This cover closes the gear end of a vacuum pump and holds its oil. Datum: joint face z = 0; shafts at x = ±58, y = 0; y is up.

- Joint: a plate's oval face, radius 124 about both shafts, with an O-ring at radius 93.6 to 98.4.
- Ten M10 × 90 screws at radius 109, ±24.1° and ±72.3° from horizontal about each shaft, and at x = 0. The plate takes 60 of their length, the casing 17.
- Dowels of 10, standing out 15, at x = ±167.
- Turning parts: radius 70 at x = 58 to z = 22; radius 60 on both shafts to z = 74.
- A fixed scoop reaches y = 86, z = 34.
- Oil: 1 L, level at y = -56, read from the end through a 54 × 5 glass on a 45 × 2.65 O-ring, under a 76 ring with six M4 on 64.
- Cooling tube of 8 leaves toward -x at y = -79, z = 18 and 50; M12 × 1 glands seat at x = -136.
- M20 × 1.5 filler and drain; a 70 mm badge.
- Vacuum inside. 300 a year.

The shape is a deep oval pot with bosses and a cored inside, and 300 a year pays for a pattern, so it is sand cast in iron. The joint face is milled, and the holes follow.

The sump wall stands at radius 89. That clears the 70 disc by 19 and leaves a flat land inside the O-ring. The outside starts at 124, flush with the plate, and draws in toward an 8 mm end wall.

The screws lie in ten flutes whose floors are at radius 98, so 9 mm of wall remains behind them. Their heads sit on 13 mm of flange, which uses up the 90 mm length. Between the upper flutes the iron would be thick, so those lobes are cored out.

The sight opening is 40 wide and centred at y = -63, which puts the oil line two thirds up. Deep spot faces seat the two tube glands, and a straight 8.5 bore leads each leg into the sump.

The model, in CadQuery:

```python
"""Gear cover."""

from math import cos, degrees, hypot, pi, radians, sin, tan
import cadquery as cq

CENTRES = 116
HALF = CENTRES / 2
BODY_R = 124
PLATE_T = 60
COVER_FLANGE, COVER_SINK = 22, 9
GEAR_COVER_L = 112
DRAFT, BOSS_BLEND = tan(radians(1)), 3
BLEND = 4
SCREW_R = 109
SCREW_PITCH = (2 * pi * SCREW_R + 2 * CENTRES) / 10
SCREW_STEP = degrees(SCREW_PITCH / SCREW_R)
SUMP_R = 89
SUMP_CORNER = 6
DOWELS = [(-HALF - SCREW_R, 0), (HALF + SCREW_R, 0)]
DOWEL_D, DOWEL_L = 10, 90  # through a plate, into casing and cover
DOWEL_OUT = (DOWEL_L - PLATE_T) / 2
THIN_CORD = 2.65  # ISO 3601 O-ring
GROOVES = {THIN_CORD: (3.6, 2.0)}  # width and depth
PITCH = {4: 0.7}
FINE, PIPE_PITCH = 1.5, 1  # pitches of plugs; of oil and water fittings
CLEAR = {10: 11}
DRILL_POINT, TAP_RUN_OUT = 0.3, 2.5  # in diameters, and in pitches
SPOT, SPOT_D = 2, {10: 18, 20: 28}  # spot faces on castings
FLUTE_R, FLUTE_CORNER, FLUTE_ROOT = 98, 11, 1.5  # the recesses for the screws
FLUTE_FLOOR, FLUTE_MOUTH, FLUTE_EDGE = 20, 42, 6
DOME_AT, DOME_SWEEP, DOME_R, DOME_EDGE = 50, 240, 111, 8  # the gear cover draws in toward its end
BADGE_Y, BADGE_D, BADGE_RIM, BADGE_H = 100, 88, 6, 4
GEAR_WALL = 8
HOLLOW, HOLLOW_W = [(116, 38), (105, 94)], 42  # (radius, z) of the wall inside a lobe between two flutes
SIGHT_H = -63
PLUG_D = 20
PLUG_Y = 46
PLUG_TAP = 16
PLUG_WALL = BODY_R - SUMP_R + 2
PLUG_Z = 23
SIGHT_D, SIGHT_BOSS, SIGHT_CIRCLE, SIGHT_RING = 76, 9, 64, 45
SIGHT_BORE = 40
SIGHT_DEPTH = 26
SIGHT_TAP = 10.5
COOLER_H = -79
COOLER_ZS = (18, 50)
COOLER_PAD_Y = 136
COOLER_SPOT, COOLER_SINK, COOLER_PORT, COOLER_TAP, COOLER_WAY, COOLER_WALL = 26, 30, 12, 10, 8.5, 62


def polar(r, angle, about=(0, 0)):
    return (about[0] + r * cos(radians(angle)), about[1] + r * sin(radians(angle)))


def circle_of(d, n):
    """Places on a bolt circle; the first lies half a step from the x axis."""
    return [polar(d / 2, 180 / n + 360 * k / n) for k in range(n)]


def cover_screws():
    """Ten places at even steps round the oval, each with its outward angle."""
    arcs = [(side + k * SCREW_STEP, u) for side, u in ((0, HALF), (180, -HALF)) for k in (-1.5, -0.5, 0.5, 1.5)]
    return [(polar(SCREW_R, a, (u, 0)), a) for a, u in arcs + [(90, 0), (270, 0)]]


def upper_lobes():
    """The places half way between those screws, from side to side over the top."""
    lobes = [(side * u, 90 - side * lean) for side in (-1, 1) for u, lean in ((SCREW_PITCH / 2, 0), (HALF, 90 - SCREW_STEP), (HALF, 90))]
    return [(polar(SCREW_R, a, (u, 0)), a) for u, a in lobes]


def outline(points):
    """A closed outline; a third number rounds that corner."""
    wire = cq.Wire.makePolygon([cq.Vector(p[0], p[1], 0) for p in points], close=True)
    for x, y, size in (p for p in points if len(p) > 2):
        at = cq.Vector(x, y, 0)
        corner = min(wire.Vertices(), key=lambda vertex: (vertex.Center() - at).Length)
        wire = wire.fillet2D(size, [corner])
    return cq.Sketch().face(wire)


def both_sides(half):
    """An outline from its half at positive u."""
    return half + [(-p[0], *p[1:]) for p in reversed(half)]


def turned(points):
    """A round boss or cutter from its (radius, z), to be placed on a piece."""
    return cq.Workplane("XZ").placeSketch(outline(points)).revolve(360, (0, 0, 0), (0, 1, 0))


def oval_body(points):
    """A profile of (radius, z) carried round both shafts."""
    body = cq.Workplane("YZ", origin=(-HALF, 0, 0)).placeSketch(outline(both_sides(points))).extrude(CENTRES)
    half = outline([(0, points[0][1]), *points, (0, points[-1][1])])
    for side in (-1, 1):
        plane = cq.Plane(origin=(side * HALF, 0, 0), xDir=(0, -side, 0), normal=(-side, 0, 0))
        body = body.union(cq.Workplane(plane).placeSketch(half).revolve(180, (0, 0, 0), (0, 1, 0)))
    return body


def sharp_edges(body, where):
    """The edges that are not yet rounded and whose middle lies at such a place."""
    shape = body.val()

    def sharp(edge):
        middle = edge.positionAt(0.5)
        if not where(middle):
            return False
        normals = [face.normalAt(middle) for face in edge.ancestors(shape, "Face").Faces()]
        return len(normals) == 2 and normals[0].getAngle(normals[1]) > 0.1

    return body.edges().filter(sharp)


def round_the_oval(tool, places):
    """Copies of a piece drawn about a shaft, turned to each place."""
    inward = cq.Location(cq.Vector(-SCREW_R, 0, 0))
    return [tool.val().moved(cq.Location(cq.Vector(x, y, 0), cq.Vector(0, 0, 1), angle) * inward) for (x, y), angle in places]


def placed(tool, faces, places):
    """Copies at places on each of several faces."""
    copies = [tool.val().moved(face.location * cq.Location(cq.Vector(x, y, 0))) for face in faces for x, y in places]
    return cq.Workplane().newObject(copies)


def drill(faces, places, d, depth, point=False, counterbore=None):
    """Holes from a face into the piece behind it; a blind one ends flat, or in the drill's point if point is set. counterbore: (diameter, depth)."""
    mouth = [(counterbore[0] / 2, 0), (counterbore[0] / 2, -counterbore[1]), (d / 2, -counterbore[1])] if counterbore else [(d / 2, 0)]
    return placed(turned([(0, 0), *mouth, (d / 2, -depth), (0, -depth - DRILL_POINT * d * point)]), faces, places)


def tap(faces, places, d, depth, pitch=None, through=None):
    """Tapped holes: the core hole goes 2.5 pitches deeper, or right through a wall."""
    pitch = pitch or PITCH[d]
    core, deep = d - pitch, through or depth + TAP_RUN_OUT * pitch
    tip = deep if through else deep + DRILL_POINT * core
    return placed(turned([(0, 0), (d / 2, 0), (d / 2, -depth), (core / 2, -depth), (core / 2, -deep), (0, -tip)]), faces, places)


def spot_face(faces, d, height=SPOT + 1):
    return placed(cq.Workplane().circle(d / 2).extrude(height), faces, MIDDLE)


def ring_groove(face, bore, cord):
    """A face groove for an O-ring."""
    wide, deep = GROOVES[cord]
    return placed(turned([(bore / 2, 0), (bore / 2 + wide, 0), (bore / 2 + wide, -deep), (bore / 2, -deep)]), [face], MIDDLE)


def radial(r, angle, z, about=(0, 0)):
    """A plane that looks outward from an axis along Z."""
    return cq.Plane(origin=(*polar(r, angle, about), z), xDir=(0, 0, 1), normal=(*polar(1, angle), 0))


FLANGE_FACE = cq.Plane(origin=(0, 0, COVER_FLANGE), xDir=(1, 0, 0), normal=(0, 0, 1))
UNDERSIDE = cq.Plane(origin=(0, 0, 0), xDir=(1, 0, 0), normal=(0, 0, -1))
MIDDLE = [(0, 0)]
COVER_SCREWS = [place for place, _ in cover_screws()]


def flute_section(grow=0):
    """The outline of a flute, with all its sides moved outward by grow."""
    floor, mouth = FLUTE_FLOOR / 2, FLUTE_MOUTH / 2
    slope = (mouth - floor) / (BODY_R + BLEND - FLUTE_R)
    floor += grow * (hypot(1, slope) - slope)
    mouth += grow * (hypot(1, slope) + slope)
    inner, outer, corner = FLUTE_R - grow, BODY_R + BLEND + grow, FLUTE_CORNER + grow
    return outline([(outer, mouth), (inner, floor, corner), (inner, -floor, corner), (outer, -mouth)])


def flutes():
    """The recesses in which the cover's screws lie."""
    top = flute_section(GEAR_COVER_L * DRAFT).moved(cq.Location(cq.Vector(0, 0, GEAR_COVER_L)))
    flute = (
        cq.Workplane("XY", origin=(0, 0, COVER_FLANGE))
        .placeSketch(flute_section(), top)
        .loft(ruled=True)
        .faces("<Z")
        .edges()
        .fillet(FLUTE_ROOT)
    )
    return cq.Workplane().newObject(round_the_oval(flute, cover_screws()))


# the spot faces of the filler and drain
PLUG_FACES = [radial(BODY_R - SPOT, angle, PLUG_Z, (-PLUG_Y, 0)) for angle in (90, 270)]
SIGHT_FACE = cq.Plane(origin=(HALF, SIGHT_H, GEAR_COVER_L + SIGHT_BOSS), xDir=(1, 0, 0), normal=(0, 0, 1))
BEZEL_SCREWS = circle_of(SIGHT_CIRCLE, 6)
COOLER_FACES = [radial(COOLER_PAD_Y, 180, z, (0, COOLER_H)) for z in COOLER_ZS]


def gear_cover_outside():
    rim, dish = BADGE_D / 2, BADGE_D / 2 - BADGE_RIM
    badge = turned([(0, 0), (rim + 4, 0), (rim + 4, 1), (rim + 1.5, 1, 2), (rim, BADGE_H + 1, 1.5), (dish, BADGE_H + 1, 1.5), (dish - 1.5, 2, 2), (0, 2)])
    body = oval_body([(BODY_R, 0), (BODY_R - DOME_AT * DRAFT, DOME_AT, DOME_SWEEP), (DOME_R, GEAR_COVER_L, DOME_EDGE)])
    body = body.cut(flutes())
    body = sharp_edges(body, lambda p: p.z > 1).fillet(FLUTE_EDGE)

    # a cast boss for the sight glass, with draft
    height = SIGHT_BOSS + GEAR_WALL
    boss = (
        turned([(0, 0), (SIGHT_D / 2, 0), (SIGHT_D / 2 + height * DRAFT, -height), (0, -height)])
        .rotate((0, 0, 0), (0, 0, 1), -90)
        .translate((HALF, SIGHT_H, GEAR_COVER_L + SIGHT_BOSS))
    )
    body = body.union(boss)
    body = sharp_edges(body, lambda p: GEAR_COVER_L - GEAR_WALL < p.z < GEAR_COVER_L + 1).fillet(BLEND)
    return body.union(badge.translate((-BADGE_Y, 0, GEAR_COVER_L - 1)))  # a plain pad for the badge


def gear_sump():
    """The room for the gears; above the oil it is cored out into the lobes, for even walls."""
    roof = GEAR_COVER_L - GEAR_WALL
    hollow = (
        cq.Workplane("XZ", origin=(0, HOLLOW_W / 2, 0))
        .placeSketch(outline([*[(*p, SUMP_CORNER + 2) for p in HOLLOW], *[(HALF, z) for _, z in reversed(HOLLOW)]]))
        .extrude(HOLLOW_W)
        .faces("|Y")
        .edges("not <X")
        .fillet(SUMP_CORNER)
    )
    sump = oval_body([(SUMP_R, 0), (SUMP_R - roof * DRAFT, roof, SUMP_CORNER)])
    for lobe in round_the_oval(hollow, upper_lobes()):
        sump = sump.union(cq.Workplane(obj=lobe))
    return sharp_edges(sump, lambda p: p.z > 1).fillet(BOSS_BLEND)


part = gear_cover_outside().cut(gear_sump())

# screw and dowel holes, filler and drain
part = (
    part.cut(drill([FLANGE_FACE], COVER_SCREWS, CLEAR[10], COVER_FLANGE, counterbore=(SPOT_D[10], COVER_SINK)))
    .cut(drill([UNDERSIDE], DOWELS, DOWEL_D, DOWEL_OUT + 1, point=True))
    .cut(spot_face(PLUG_FACES, SPOT_D[PLUG_D]))
    .cut(tap(PLUG_FACES, MIDDLE, PLUG_D, PLUG_TAP, FINE, through=PLUG_WALL))  # DIN 908, M20 x 1.5
)

# sight glass
part = (
    part.cut(drill([SIGHT_FACE], MIDDLE, SIGHT_BORE, SIGHT_DEPTH))
    .cut(ring_groove(SIGHT_FACE, SIGHT_RING, THIN_CORD))
    .cut(tap([SIGHT_FACE], BEZEL_SCREWS, 4, SIGHT_TAP))
)

# cooler ports
part = (
    part.cut(spot_face(COOLER_FACES, COOLER_SPOT, COOLER_SINK))
    .cut(tap(COOLER_FACES, MIDDLE, COOLER_PORT, COOLER_TAP, PIPE_PITCH))
    .cut(drill(COOLER_FACES, MIDDLE, COOLER_WAY, COOLER_WALL))
)

result = part
```
